When power fails, an operator closes a water valve with this wheel, which otherwise stands still on a turning shaft. Measured back from the retaining washer, it rides on a pressed-in bronze bush, 32 mm outside and 45 mm long; a 64 mm collar with twelve 7 mm holes on a 52 mm circle has its face at 53 mm, and a 38 mm spring between collar and wheel, 24 mm long and pressing with 42 N when out, yields by 8 mm as the wheel is pushed in, so that three 6 × 20 mm pins in the wheel enter the holes. The shaft takes at most 27 N·m, a hand should give no more than 200 N, a 50 mm wide cap 140 mm below the shaft ends at 39 mm, and 20 wheels are made yearly.

At 200 N, 27 N·m needs a radius of at least 135 mm. I take 170 mm, which brings the effort down to about 160 N.

A wheel of that radius sweeps over the neighbouring cap. The spokes therefore lean outward and carry the rim forward of the hub. Pushed in, the 34 mm wide rim still passes 54 mm in front of the cap, which leaves room for fingers.

Cast iron in sand gives the dished spokes and rounded rim in one piece; turning then finishes rim and hub. The spokes thin from 26 mm at the hub to 18 mm at the rim.

The hub is bored in steps from the back: 66 mm to shroud the collar, 40 mm for the spring, 32 mm for the bush. The three pin holes, on the 52 mm circle, end 26 mm from the hub's back. The pins stay 1.5 mm clear of the collar when the wheel is out, and enter it by 6.5 mm when it is pushed in.

A balanced wheel would not stand still when it is out: its weight on the bush and the spring's 42 N on collar and washer would drag it round with about 0.6 N·m, and nothing would hold it back. I therefore leave two neighbouring openings of the five between the spokes closed. The web there, as thick as the spokes, adds about 2.2 kg, hangs down and holds back with up to 1.7 N·m. The wheel's centre of gravity lies about 20 mm in front of the bush, so that its own 126 N load the bush's two ends with about 182 and 56 N. At a friction of 0.15, these and the spring drag with about 0.67 N·m, and the web comes to rest some 23° to one side.

One closed opening would hold 1.06 N·m against a drag of 0.63 N·m, but not when the shaft reverses. The web then starts from the far side, and the drag works on it through half a turn: 2.0 J, where lifting it to the point of going over takes only 1.7 J. With two closed, it is 2.1 J against 3.1 J, and the wheel swings back. It first swings some 75° up the other side, though, and a shaft that reversed again at that moment would carry it over, with 2.7 J against 2.0 J. The shaft's drive must therefore rest for two seconds before it reverses, in which friction stops the wheel.

Raising the web adds up to 10 N to the hand's effort, which makes about 170 N. After use, the operator must leave the wheel with its web down. Left on top, the web can stay there by friction, and the shaft would carry the wheel round at its next start.

CAD program (build123d, mm):

```python
"""Handwheel. z = 0 is the hub's back and z runs forward; with the wheel out, the retaining washer lies at z = 55."""

import math
from build123d import *

CUT = Mode.SUBTRACT


def sin(angle):
    return math.sin(math.radians(angle))


def cos(angle):
    return math.cos(math.radians(angle))


def tan(angle):
    return math.tan(math.radians(angle))


def on_circle(d, count, start=0, centre=(0, 0)):
    return [(centre[0] + d / 2 * cos(start + 360 * k / count), centre[1] + d / 2 * sin(start + 360 * k / count)) for k in range(count)]


SIDES = (-1, 1)
BLEND_R = 12
SMALL_BLEND_R = 6
WHEEL_S, WHEEL_D, WHEEL_HUB_L, WHEEL_RIM_S, WHEEL_RIM_W, SPOKES, SPOKE_AT = 2366, 340, 54, 2444, 34, 5, 60
WHEEL_NEAR = WHEEL_RIM_S - WHEEL_S
WHEEL_MIDDLE, WHEEL_FAR = WHEEL_NEAR + WHEEL_RIM_W / 2, WHEEL_NEAR + WHEEL_RIM_W
WHEEL_FOOT_D, WHEEL_HUB_D, WHEEL_LIP_D, WHEEL_DISH_D, WHEEL_EDGE_R = 76, 90, 308, 300, 6
WHEEL_RIM = [(WHEEL_LIP_D / 2, WHEEL_NEAR), (WHEEL_D / 2, WHEEL_NEAR, WHEEL_EDGE_R), (WHEEL_D / 2, WHEEL_FAR, WHEEL_EDGE_R), (WHEEL_LIP_D / 2, WHEEL_FAR)]
SPOKE_ROOT_T, SPOKE_END_T, SPOKE_TAPER, SPOKE_CROTCH = 26, 18, 3, 34
OPENING_D, OPENING_ROOT_R, OPENING_CORNER_R = 274, 36, 14
OPENINGS = 3  # the web in place of the other two hangs down, and keeps the loose wheel from following the shaft
WHEEL_PUSH = 8
DOG_AT = -18
DOG_L = 20
DOG_D = 64
DOG_PCD = 52
DOG_PIN_D = 6
DOG_FACE = DOG_AT + DOG_L
DOG_PINS = on_circle(DOG_PCD, 3, 15)
DOG_PIN_FLOOR = 26
WHEEL_BUSH_D = 32
WHEEL_BUSH_AT = DOG_FACE + WHEEL_PUSH
WHEEL_SPRING_D = 38
WHEEL_SPRING_L = 24
WHEEL_BORES = [(DOG_D + 2, WHEEL_BUSH_AT + 1), (WHEEL_SPRING_D + 2, DOG_FACE + WHEEL_SPRING_L), (WHEEL_BUSH_D, WHEEL_HUB_L)]  # shroud of the collar, spring pocket, bush seat
CENTRE = [(0, 0)]


def turned(profile, at=Plane.XY, mode=Mode.ADD):
    """Revolves corners (radius, z) or (radius, z, fillet) about the plane's z."""
    with BuildSketch(Plane(at.origin, x_dir=at.x_dir, z_dir=-at.y_dir)) as half:
        add(outline(profile))
    revolve(half.sketch, Axis(at.origin, at.z_dir), mode=mode)


def outline(points):
    """A face with corners (x, y) or (x, y, fillet)."""
    with BuildSketch() as face:
        flat = [p[:2] for p in points]
        turning = sum(a[0] * b[1] - a[1] * b[0] for a, b in zip(flat, flat[1:] + flat[:1]))
        Polygon(*(flat if turning > 0 else flat[::-1]), align=None)
        for point in points:
            if len(point) == 3:
                fillet(face.vertices().sort_by_distance((*point[:2], 0))[0], point[2])
    return face.sketch


def boss(d, z0, z1, places=CENTRE, at=Plane.XY, mode=Mode.ADD):
    with BuildSketch(at.offset(z0)) as rounds:
        with Locations(*places):
            Circle(d / 2)
    extrude(rounds.sketch, z1 - z0, dir=at.z_dir, mode=mode)


def bore(d, z0, z1, places=CENTRE, at=Plane.XY):
    boss(d, z0, z1, places, at, CUT)


def blend(casting, r=BLEND_R):
    """Fillets the seam that the last feature made."""
    fillet(casting.edges(Select.NEW), r)


def handwheel_casting():
    """A dish, opened between its spokes."""
    hub, dish, spread = WHEEL_HUB_D / 2, WHEEL_DISH_D / 2, 180 / SPOKES + SPOKE_TAPER
    with BuildSketch() as opening:
        add(outline([(SPOKE_CROTCH, 0, OPENING_ROOT_R), *[(SPOKE_CROTCH + dish, side * dish * tan(spread)) for side in SIDES]]))
        Circle(OPENING_D / 2, mode=Mode.INTERSECT)
        fillet([opening.vertices().sort_by(Axis.Y)[end] for end in (0, -1)], OPENING_CORNER_R)
    with BuildPart() as wheel:
        turned([(0, 0), (WHEEL_FOOT_D / 2, 0), (hub - 3, WHEEL_HUB_L - SPOKE_ROOT_T, BLEND_R), (dish, WHEEL_MIDDLE - SPOKE_END_T / 2, 3), *WHEEL_RIM,
                (dish, WHEEL_MIDDLE + SPOKE_END_T / 2, SMALL_BLEND_R), (hub, WHEEL_HUB_L), (0, WHEEL_HUB_L)], Plane.XY.rotated((0, 0, SPOKE_AT - 90)))
        with BuildSketch():
            with PolarLocations(0, OPENINGS, SPOKE_AT - 90 + 180 / SPOKES, 360 * OPENINGS / SPOKES):
                add(opening.sketch)
        extrude(amount=WHEEL_FAR, mode=CUT)
        blend(wheel, WHEEL_EDGE_R)
    return wheel.part


with BuildPart() as wheel:
    add(handwheel_casting())
    for d, floor in WHEEL_BORES:
        bore(d, 0, floor)
    bore(DOG_PIN_D, 0, DOG_PIN_FLOOR, DOG_PINS)

result = wheel.part
```
